- A ball screw slides inside a turning rotor. This part sits on the screw's tail and ends its forward stroke.
- Datum: the shoulder near the screw's rear end, where 4 mm drops to a male M3 thread 2.5 mm long, pointing rearward.
- Around it: the rotor's 6.5 mm bore, turning at up to 3,000 rpm; the part must not touch it.
- Behind it: 3 mm free from the datum at the end of a rearward overrun.
- In front, at the end of stroke: a steel washer, 9 mm outside and 4.3 mm inside, backed by a urethane ring. The part must meet it squarely.
- Impact: an estimated 600 N in a full-speed overrun.
- Tightened to 0.8 N m while the screw is held.
- Number: 1,500 a year.

There is little room: a 6.5 mm bore, and 3 mm of length. A plain threaded ring in free-cutting steel fits. It is 6 mm outside, 0.25 mm clear all round, and 2.5 mm long like the thread it sits on.

Its front face must reach past the washer's 4.3 mm hole. With the edge broken by 0.2 mm the face is 5.6 mm across, which leaves a contact ring of about 10 mm². At 600 N that is 60 MPa.

To tighten it I need flats, but they must not cut into that ring. They are 5 mm across and cover only the rear 1.5 mm, so the front 1 mm stays round. The wall beside the thread is 1 mm at the flats.

The flats are milled on the end of the bar first. Then the collar is turned, tapped and parted off, so nobody has to clamp so small a piece for milling.

The model, in CadQuery:

```python
"""Stop collar. Its rear face is at z = 0 and Z points forward; its front face, at z = 2.5, sits on the screw's shoulder, the datum."""

import cadquery as cq

EDGE = 0.2
SCREW_M = 3
COLLAR_D, COLLAR_L, COLLAR_FLATS, COLLAR_FLATS_L = 6, 2.5, 5, 1.5


def ring(outside, bore, length, edge=EDGE):
    """A plain ring with all four edges broken."""
    return cq.Workplane("XY").circle(outside / 2).circle(bore / 2).extrude(length).edges("%CIRCLE").chamfer(edge)


body = ring(COLLAR_D, SCREW_M, COLLAR_L)
flats = (
    cq.Workplane("XY")
    .rarray(COLLAR_FLATS + COLLAR_D, 1, 2, 1)
    .rect(COLLAR_D, COLLAR_D)
    .extrude(COLLAR_FLATS_L)
)
collar = body.cut(flats)

result = collar
```
